This part gives the screw of a removable cover something to hold on the outside of a conveyor's 3 mm steel side wall. The cover lies on the wall's upper edge and has an ear 2 mm thick and 28 mm wide on each side; the ear's 7 mm hole is centred 10 mm out from the wall's outer face and takes an M6 x 10 screw. A strainer basket is lifted past by hand, 24 mm out from the same face. The only load is the screw's tightening force, in coolant mist. Each machine has two, so 400 are made a year.

A cube is enough here: 20 mm square bar of S235, sawn to 20 mm and welded to the wall with its top level with the wall's edge, so that the ear lies flat on both. The thread sits in the middle, which puts it 10 mm from the wall, under the ear's hole.

The lug stands out 20 mm and leaves 4 mm for the basket. The M6 thread runs right through, so there is no blind hole to fill with paint and chips, and the screw gets 8 mm of engagement below the 2 mm ear. It is tapped after welding, which keeps spatter and distortion out of the thread.

The model, in OpenSCAD:

```openscad
// Cover lug.

$fn = 96;

COVER_LUG = 20;
eps = 0.01;

difference() {
    translate([-COVER_LUG / 2, -COVER_LUG / 2, -COVER_LUG])
        cube(COVER_LUG);
    translate([0, 0, -COVER_LUG - eps])
        cylinder(d = 6, h = COVER_LUG + 2 * eps); // M6
}
```
